The chuck supports a 150 x 0.675 mm wafer in an electron microscope and turns with it. The datum is the axis; the wafer's flat faces +y.

- Support: flat within 0.02 mm; no air trapped under the wafer at 1e-6 mbar.
- Hub below: 64 mm across, spigot 9.96 x 1 mm, four M3 threads at radius 10, 45 degrees from x.
- Rim stops: two blocks 5 mm wide, at 210 and 330 degrees, pass up through the chuck and butt at radius 71.5; each has an M2 screw from below at radius 68.
- Spring finger: 8 mm wide, passes up at y 67.4 and may be drawn out to y 71.3. Its foot is screwed below at x 28 and 33, y 63.4, M2.
- Tweezers must get under the rim at 120 degrees.
- Rim holes at radius 67, right through: M2 at 195, 270 and 345 degrees, plain 2 mm at 0 and 180 degrees.
- Height 3.5 mm at most; bake 80 °C; 20 a year.

Flatness governs this part. It is milled from aluminium, 150 mm across and 3 mm thick, and its top is lapped last. The rim overhangs the hub by 43 mm and sags less than 0.001 mm under its own weight.

The wafer rests on a centre land, three arcs and the rim. Between them lies a recess 0.5 mm deep, so fewer spots can hold a particle under the wafer. Gaps of 8 mm between the arcs join its parts, and three 12 mm holes let the air out. The centre land, 44 mm across, would trap air if it were left whole: the wafer closes its centre hole and its four screw recesses, and none of them would open into the recess. So two grooves 2 mm wide and 0.5 mm deep run right across this land and out into the recess, 45 degrees from x, through the centre hole and the screw holes.

The screw heads at the hub sink 0.3 mm below the land. Notches 5.1 mm wide give the rim stops a floor to butt on. A window, 12 x 4.5 mm, lets the spring finger through, and its far side keeps the finger from being overbent.

At 120 degrees a slot 15 mm wide and 1 mm deep runs in from the rim for the tweezers' blade.

CAD program (build123d, mm):

```python
"""Chuck."""

from math import cos, radians, sin, sqrt
from build123d import *

CLEAR = {2: 2.4, 3: 3.4, 4: 4.5, 6: 6.6}
SINK = 2.24
SPIGOT_D = 10
SPIGOT_H = 1
SPIGOT_ROOM = 0.2
CHUCK_D, CHUCK_T, RECESS_DEEP, RECESS_R, ARC_GAP = 150, 3, 0.5, (22, 60), 8
ARC_R, ACCESS_D, ACCESS_R, CHUCK_SCREW_R = (35.5, 46), 12, 53, 10
HEAD_SUNK = 0.3  # keeps the screws' heads off the wafer
VENT_W = 2  # grooves that let the air out of the centre land's holes
RIM_R, RIM_TAPPED, RIM_PLAIN, RIM_HOLE = 67, (195, 270, 345), (0, 180), 2
STOP_R = 68
STOP_W = 5
STOP_NOTCH = 71.5
WAFER_PLAY = 0.2
NOTCH_W = STOP_W + 0.1
NOTCH_R = 1.25
TWEEZER_ANGLE, TWEEZER_R, TWEEZER_W, TWEEZER_DEEP = 120, 57, 15, 1
WAFER_FLAT, LEAF_BEND = 57.5, 1.5
LEAF_T = 0.4
LEAF_R = 1
LEAF_FOOT = 6
LEAF_SCREWS = (28, 33)
FINGER_W = 8
FINGER_ROOM = 4.5
FINGER_Y = round(sqrt(CHUCK_D ** 2 - WAFER_FLAT ** 2) / 2 - 2 * WAFER_PLAY - LEAF_BEND, 1)
WINDOW_W, WINDOW_Y = FINGER_W + 4, FINGER_Y - LEAF_R + FINGER_ROOM / 2 + LEAF_T  # its far side keeps the leaf from being overbent
LEAF_HOLES = [(x, FINGER_Y - LEAF_R - LEAF_FOOT / 2) for x in LEAF_SCREWS]
UP, DOWN = (Align.CENTER, Align.CENTER, Align.MIN), (Align.CENTER, Align.CENTER, Align.MAX)


def polar(r, angles):
    return [(r * cos(radians(a)), r * sin(radians(a))) for a in angles]


CHUCK_HOLES = polar(CHUCK_SCREW_R, range(45, 360, 90))
ACCESS_ANGLES, STOP_ANGLES = (30, 150, 270), (210, 330)


def level(z, points):
    return Locations(*[(x, y, z) for x, y in points])


def bore(d, depth):
    Cylinder(d / 2, depth, align=DOWN, mode=Mode.SUBTRACT)


def countersunk(m, depth, sunk=0):
    Cone(0, SINK * m / 2 + sunk, SINK * m / 2 + sunk, align=DOWN, mode=Mode.SUBTRACT)
    bore(CLEAR[m], depth)


with BuildPart() as chuck:
    Cylinder(CHUCK_D / 2, CHUCK_T, align=UP)
    with BuildSketch(Plane.XY.offset(CHUCK_T)):  # recess between the lands
        for r, mode in zip((RECESS_R[1], ARC_R[1], ARC_R[0]), (Mode.ADD, Mode.SUBTRACT, Mode.ADD)):
            Circle(r, mode=mode)
        with PolarLocations(sum(ARC_R) / 2, 3, ACCESS_ANGLES[0]):
            Rectangle(ARC_R[1] - RECESS_R[0], ARC_GAP)
        Circle(RECESS_R[0], mode=Mode.SUBTRACT)
        for a in (45, 135):  # vent grooves across the centre land, through its holes and into the recess
            Rectangle(RECESS_R[0] + ARC_R[0], VENT_W, rotation=a)
    extrude(amount=-RECESS_DEEP, mode=Mode.SUBTRACT)
    with BuildSketch(Plane.XY.offset(CHUCK_T)), PolarLocations(CHUCK_D / 2, 1, TWEEZER_ANGLE):  # way for the tweezers' blade
        RectangleRounded(CHUCK_D - 2 * TWEEZER_R, TWEEZER_W, 3.5)
    extrude(amount=-TWEEZER_DEEP, mode=Mode.SUBTRACT)
    with BuildSketch():  # notches for the wafer stops, and the window of the wafer clip
        with Locations(*[Rot(Z=a) * Pos(X=CHUCK_D / 2) for a in STOP_ANGLES]):
            RectangleRounded(CHUCK_D - 2 * STOP_NOTCH, NOTCH_W, NOTCH_R)
        with Locations((0, WINDOW_Y)):
            RectangleRounded(WINDOW_W, FINGER_ROOM, NOTCH_R)
    extrude(amount=CHUCK_T, mode=Mode.SUBTRACT)
    Cylinder(SPIGOT_D / 2, SPIGOT_H + SPIGOT_ROOM, align=UP, mode=Mode.SUBTRACT)
    with Locations(*polar(ACCESS_R, ACCESS_ANGLES)):
        Hole(ACCESS_D / 2)
    with Locations((0, 0), *polar(RIM_R, RIM_TAPPED + RIM_PLAIN), *polar(STOP_R, STOP_ANGLES), *LEAF_HOLES):
        Hole(RIM_HOLE / 2)
    with level(CHUCK_T, CHUCK_HOLES):
        countersunk(3, CHUCK_T, HEAD_SUNK)

result = chuck.part
```
